- Housing of a double-acting air cylinder, 63 mm bore, 40 mm stroke; 1,500 a year. Datum: its front face.
- A cover, 65.9 mm across with a 5.55 mm flange, has its inner face 12.7 mm behind the datum. A DIN 472 ring, 67 x 2.5, holds it. An O-ring 63 x 1.5 in its rim, 66.7 mm across before it enters the body, seals it 10.9 mm behind the datum.
- The piston's rear buffer lands on a flat 73 mm behind the datum. Retracted, the piston's guide ring starts 4.5 mm off that flat. At full stroke the piston seal stays 7 mm short of the cover. The free seal measures 64.4 mm.
- Two 12 mm guide rods stand at opposite corners of a 62 mm square, in bushes 15 x 16 mm over a 35 mm base from the datum. Retracted, they reach 77 mm back.
- The other corners take M10 screws from either end, or M8 right through.
- Two G 1/8 ports on one side, for ISO 1179 studs.
- 10 bar; end blows of 9.2 kN on a ring 24 to 42 mm across. Outside switches must sense a magnet in the piston.
- Room: 100 x 100 x 90 mm.

One aluminium piece with a blind bore needs only one cover, and aluminium lets the magnet's field through. A solid 6063-T6 extrusion brings the port rib and outer grooves; milling from the rear, top and front does the rest. The bore is honed and hard-anodised for the seal.

The floor is 6 mm thick, which gives 21 MPa at 10 bar and 86 MPa at its clamped edge in the end blow, about half the 170 MPa yield; an R2 corner eases that edge. That makes the body 79 mm long, so the guide rods stay 2 mm inside.

The rear 4 mm airway opens 0.2 to 4.2 mm above the floor, clear of the guide ring at rest. The front one opens into a relief of 65 mm, which the free seal passes without touching. Lead-ins of 30° bring the seals into their bores.

At 80 mm square, the section leaves 1.5 mm outside the bushes. The ring groove passes 1.34 mm from the corner bores, outside the sealed space. The lip ahead of it is the 4.5 mm of DIN 472.

CAD program (CadQuery, mm):

```python
"""Body. The rear face lies at z = 0 and the datum, the front face, at z = 79; the ports face +y."""

from math import cos, radians, sin, sqrt, tan
import cadquery as cq

BORE = 63
STROKE = 40
EDGE = 0.3  # edge break
LEAD = 0.5  # lead-in of seats and spigots
SEAL_LEAD_ANGLE = 30  # lead-in that a seal passes
SEAL_LEAD_RUN = 1 / tan(radians(SEAL_LEAD_ANGLE))  # its length for each millimetre of rise
TAP_DRILL = {6: 5, 8: 6.8, 10: 8.5}
TAP_LEAD = 2.5  # pitches of unfinished thread behind a tap's tip
WIDTH = 80
LENGTH = 79
CORNER_R = 7
RIB_TOP = 48  # above the axis
RIB_LEAN = 6
RIB_R = 0.5
GROOVE_PITCH = 32.5
GROOVE_R = 4
GROOVE_DEPTH = 3
GROOVE_LIP_R = 1
HOLE_SQUARE = 62
GUIDE_AT = [(-HOLE_SQUARE / 2, HOLE_SQUARE / 2), (HOLE_SQUARE / 2, -HOLE_SQUARE / 2)]
MOUNT_AT = [(-x, y) for x, y in GUIDE_AT]
GUIDE_HOLE_D = 13.7
MOUNT_THREAD = 10  # M10; its core passes an M8 screw
MOUNT_THREAD_LENGTH = 18
MOUNT_SINK_D = 15
MOUNT_SINK_DEPTH = 8.5  # the same at the front end
PORT_D = 9.728
PORT_PITCH = 0.907
PORT_CORE_D = 8.8
PORT_THREAD_LENGTH = 8.5  # of full thread, for a stud 8 long
PORT_TAP_DEPTH = PORT_THREAD_LENGTH + TAP_LEAD * PORT_PITCH
PORT_DEPTH = 12.2
PORT_Z = [10, LENGTH - 13]  # the front one stands further in, behind the retaining ring
SPOT_D = 15.5
SPOT_DEPTH = 0.4
AIRWAY_D = 4
AIRWAY_DEPTH = 19
AIRWAY_OFFSET = [1.8, 2.2]  # toward the rear: one opens just above the floor, the other in the relief
AIRWAY_Z = [z - offset for z, offset in zip(PORT_Z, AIRWAY_OFFSET)]
FLOOR = 6
FLOOR_R = 2  # eases the corner that the rear buffer's blow bends; the piston's rim stays above it
RELIEF_D = 65  # wider than the unsqueezed piston seal (64.4), which passes the front airway without touching it
RELIEF_LENGTH = 4.7
BORE_LEAD = (RELIEF_D - BORE) / 2
SEAT_D = 66
SEAT_LEAD = 0.4  # opens to the free size of the cover O-ring
ENTRY_D = 67  # wider than both seals, which pass the ring groove without touching its edges
RING_LIP = 4.5  # the edge margin n of DIN 472
RING_GROOVE_D = 70
RING_GROOVE_W = 2.65
GUIDE_BUSH_D = 15
GUIDE_BASE = 35  # over both bushes; the rod still fills them at full stroke
BUFFER_T = 6
BUFFER_PROUD = 2  # the hardest rated blow takes 1.4 of it
POCKET_DEPTH = BUFFER_T - BUFFER_PROUD
HOLDER_FLANGE_T = 1.5
PISTON_T = 10.8  # of the rim
PISTON_H = PISTON_T + POCKET_DEPTH  # over the nose
HOLDER_Z = FLOOR + BUFFER_PROUD
PISTON_Z = HOLDER_Z + HOLDER_FLANGE_T
SHOULDER_Z = PISTON_Z + PISTON_H
COVER_Z = SHOULDER_Z + BUFFER_PROUD + STROKE
RELIEF_Z = COVER_Z - RELIEF_LENGTH
RING_Z = LENGTH - RING_LIP - RING_GROOVE_W


def mouth(thread):
    """Diameter of the countersink at a tapped hole."""
    return thread + 0.4


def body_profile():
    """The extrusion: a square with a port rib and four round grooves."""
    half, groove_x = WIDTH / 2, GROOVE_PITCH / 2
    bottom = half - GROOVE_DEPTH
    lip = sqrt(GROOVE_R**2 - (GROOVE_R - GROOVE_DEPTH) ** 2)
    lean = radians(RIB_LEAN)
    rib_foot = (groove_x - GROOVE_R * cos(lean), bottom + GROOVE_R * (1 - sin(lean)))
    rib_corner = (rib_foot[0] - (RIB_TOP - rib_foot[1]) * tan(lean), RIB_TOP)
    return (
        cq.Workplane("XY")
        .moveTo(0, -half)
        .lineTo(groove_x - lip, -half)
        .threePointArc((groove_x, -bottom), (groove_x + lip, -half))
        .lineTo(half, -half)
        .lineTo(half, half)
        .lineTo(groove_x + lip, half)
        .threePointArc((groove_x, bottom), rib_foot)
        .lineTo(*rib_corner)
        .lineTo(0, RIB_TOP)
        .close()
        .extrude(LENGTH)
        .mirror("YZ", union=True)
        .edges("|Z")
        .filter(lambda e: abs(abs(e.Center().x) - half) < 0.01)
        .fillet(CORNER_R)
        .edges("|Z")
        .filter(lambda e: abs(abs(abs(e.Center().x) - groove_x) - lip) < 0.001)
        .fillet(GROOVE_LIP_R)
        .edges("|Z")
        .edges(">Y")
        .fillet(RIB_R)
    )


rear = cq.Workplane(cq.Plane(origin=(0, 0, 0), xDir=(-1, 0, 0), normal=(0, 0, -1)))
front = cq.Workplane("XY", origin=(0, 0, LENGTH))
spot_face = cq.Workplane(cq.Plane(origin=(0, RIB_TOP - SPOT_DEPTH, 0), xDir=(0, 0, 1), normal=(0, 1, 0)))

body = body_profile().faces("<Z or >Z").edges().chamfer(EDGE)

# blind bore, relief, cover seat, ring groove and entry, with their lead-ins
bore_section = [  # (diameter, z)
    (0, FLOOR),
    (BORE, FLOOR),
    (BORE, RELIEF_Z - BORE_LEAD * SEAL_LEAD_RUN),
    (RELIEF_D, RELIEF_Z),
    (RELIEF_D, COVER_Z),
    (SEAT_D, COVER_Z),
    (SEAT_D, RING_Z - SEAT_LEAD * SEAL_LEAD_RUN),
    (SEAT_D + 2 * SEAT_LEAD, RING_Z),
    (RING_GROOVE_D, RING_Z),
    (RING_GROOVE_D, RING_Z + RING_GROOVE_W),
    (ENTRY_D, RING_Z + RING_GROOVE_W),
    (ENTRY_D, LENGTH - LEAD * SEAL_LEAD_RUN),
    (ENTRY_D + 2 * LEAD, LENGTH),
    (0, LENGTH),
]
bore = (
    cq.Workplane("XZ")
    .polyline([(d / 2, z) for d, z in bore_section])
    .close()
    .revolve(360, (0, 0, 0), (0, 1, 0))
    .faces("<Z")
    .edges()
    .fillet(FLOOR_R)
)
body = body.cut(bore)

# guide holes, with the bush seats at the front
body = body.copyWorkplane(front).pushPoints(GUIDE_AT).cboreHole(GUIDE_HOLE_D, GUIDE_BUSH_D, GUIDE_BASE)

# mounting holes, counterbored and tapped from both ends
for face, places in ((front, MOUNT_AT), (rear, [(-x, y) for x, y in MOUNT_AT])):
    body = (
        body.copyWorkplane(face)
        .pushPoints(places)
        .cboreHole(TAP_DRILL[MOUNT_THREAD], MOUNT_SINK_D, MOUNT_SINK_DEPTH)
        .copyWorkplane(face.workplane(offset=-MOUNT_SINK_DEPTH))
        .pushPoints(places)
        .cskHole(MOUNT_THREAD, mouth(MOUNT_THREAD), 90, MOUNT_THREAD_LENGTH)
    )
body = (
    body.faces("<Z or >Z")
    .edges("%CIRCLE")
    .filter(lambda e: GUIDE_HOLE_D / 2 - 0.005 < e.radius() < MOUNT_SINK_D / 2 + 0.005)
    .chamfer(EDGE)
)

# ports and their airways
ports = [(z, 0) for z in PORT_Z]
body = (
    body.copyWorkplane(spot_face)
    .pushPoints(ports)
    .circle(SPOT_D / 2)
    .cutBlind(SPOT_DEPTH)
    .copyWorkplane(spot_face)
    .pushPoints(ports)
    .cskHole(PORT_D, mouth(PORT_D), 90, PORT_TAP_DEPTH)
    .copyWorkplane(spot_face)
    .pushPoints(ports)
    .hole(PORT_CORE_D, PORT_DEPTH)
    .copyWorkplane(spot_face)
    .pushPoints([(z, 0) for z in AIRWAY_Z])
    .hole(AIRWAY_D, AIRWAY_DEPTH)
)

result = body
```
